On top of an electrophoresis tank's lid, the positive cord joins two link wires in a bare crimp splice. We need the part that insulates this joint, at 500 V DC, where users can touch it.

Take the splice's centre as datum, X along the links, Y to the rear, Z up.
- Splice: 3.8 mm diameter, 6 mm long in X, with a 3.6 mm branch reaching Y = 2.4.
- Leads, all PVC-insulated: a 2.6 mm link at each end and a 3.4 mm cord to the rear, all at Z = 0. Each link runs straight into a socket cap and is moulded in there.
- Lid: a channel along X, its floor at Z = -3. It is 11.1 mm wide there and opens 1° per side. The lid's surface is at Z = 3.5. A groove for the cord, 3.4 mm wide with its floor at Z = -2.1, leads from the channel to the rear.
- Socket caps: 15 mm diameter, centred at X = ±16.5. Each can shift 0.4 mm and must stay free. Stay below their tops, at Z = 7.

The cord is anchored elsewhere, so it doesn't pull here. Buffer splashes, water and mild detergent must find no way in. We build 8,000 a year.

A separate lid over the splice would leave seams for buffer to enter. I mould PVC solid over the crimped joint instead: it fuses with the PVC of the three leads and closes the way in along them.

The splice hangs in the mould on its leads, so the mould parts at their centreline. The sides draft 1° up and down from there.

At that line the cover is 17.1 x 10.7 mm. The caps' near sides are at 16.5 - 7.5 = 9 mm and the cover ends at 8.55 mm, so the 0.45 mm gap exceeds their 0.4 mm shift. Links that ran straight across that gap would still tie the caps: each is held fast in the cover and in its cap, and 0.45 mm of lead can't stretch or bend by 0.4 mm. So the links turn forward inside the cover, at a radius of 2.6 mm, and leave its front at X = ±5.8.

I ask the caps' designer to have both caps fitted a quarter turn round, so that their links leave at the front too. I ask the lid's designer for a recess that runs from the channel and the caps forward to Y = -15, between X = ±18.5, with its floor at Z = -2.1. In it each link has 2.5 mm of straight lead and a half circle of 5.35 mm radius, about 19 mm in all. This free loop gives way when a cap shifts. It reaches forward to 7.5 + 5.35 + 1.3 = 14.2 mm, so it clears the recess's front by 0.8 mm. Across the channel, about 0.25 mm a side lets the cover drop in and be cemented.

It sits on the channel floor and rises to 5.5 mm above the splice's centre, 2 mm proud of the lid, with a 3.5 mm radius round the top. The thinnest plastic over live metal is underneath: 3 - 1.9 = 1.1 mm, facing the lid. Above the splice there is 3.6 mm, on the side that users touch.

CAD program (OpenSCAD, mm):

```openscad
// Splice cover.

$fn = 96;

DRAFT = 1;
TANK_Z = 10;
TANK_WALL = 3;
FLOOR = TANK_Z + TANK_WALL;
PLATE_H = 115.5;
LEAD_Z = 27;
ANODE_Z = FLOOR + PLATE_H;
LINK_D = 2.6;
LINK_R = 2.6;  // the links' bend inside the cover
LINK_X = 5.8;  // where they leave its front
CORD_D = 3.4;
COVER = [17.4, 11];
COVER_Z = [152.5, 161];
SPLICE_D = 3.8;
SPLICE_L = 6;
SPLICE_T = 2.4;
RED_SPLICE_Z = ANODE_Z + LEAD_Z;
TAIL = 5;

// A three-way crimp: a link at each end, the cord behind.
module splice_form() {
    rotate([0, 90, 0])
        cylinder(d = SPLICE_D, h = SPLICE_L, center = true);
    rotate([-90, 0, 0])
        cylinder(r = SPLICE_D / 2 - 0.1, h = SPLICE_T);
}

// A block with a rounded top, drafted both ways from its waist.
module pillow(size, z, waist, corner, edge) {
    arc_z = z[1] - edge;
    arc_r = corner - (arc_z - waist) * tan(DRAFT) - edge / cos(DRAFT);
    steps = 24;
    profile = concat(
        [
            [0, z[0]],
            [corner - (waist - z[0]) * tan(DRAFT), z[0]],
            [corner, waist]
        ],
        [
            for (i = [0 : steps])
                let (a = DRAFT + (90 - DRAFT) * i / steps)
                    [arc_r + edge * cos(a), arc_z + edge * sin(a)]
        ],
        [[0, z[1]]]
    );

    hull()
        for (sx = [-1, 1], sy = [-1, 1])
            translate([sx * (size[0] / 2 - corner), sy * (size[1] / 2 - corner), 0])
                rotate_extrude()
                    polygon(profile);
}

module cover_insert() {
    splice_form();
    rotate([0, 90, 0])
        cylinder(d = LINK_D, h = 2 * (LINK_X - LINK_R + 0.01), center = true);
    // The links turn forward, so that each has a free loop before its cap. Their pieces overlap by 0.01.
    for (side = [0, 1])
        mirror([side, 0, 0]) {
            translate([LINK_X - LINK_R, -LINK_R, 0])
                rotate_extrude(angle = 90)
                    translate([LINK_R, 0])
                        circle(d = LINK_D);
            translate([LINK_X, 0.01 - LINK_R, 0])
                rotate([90, 0, 0])
                    cylinder(d = LINK_D, h = COVER[1] / 2 + TAIL);
        }
    rotate([-90, 0, 0])
        cylinder(d = CORD_D, h = COVER[1] / 2 + TAIL);
}

// Origin in the middle of the red splice.
module splice_cover() {
    difference() {
        pillow(
            [COVER[0] - 0.3, COVER[1] - 0.3],
            [for (z = COVER_Z) z - RED_SPLICE_Z],
            0, 4.5, 3.5
        );
        cover_insert();
    }
}

splice_cover();
```
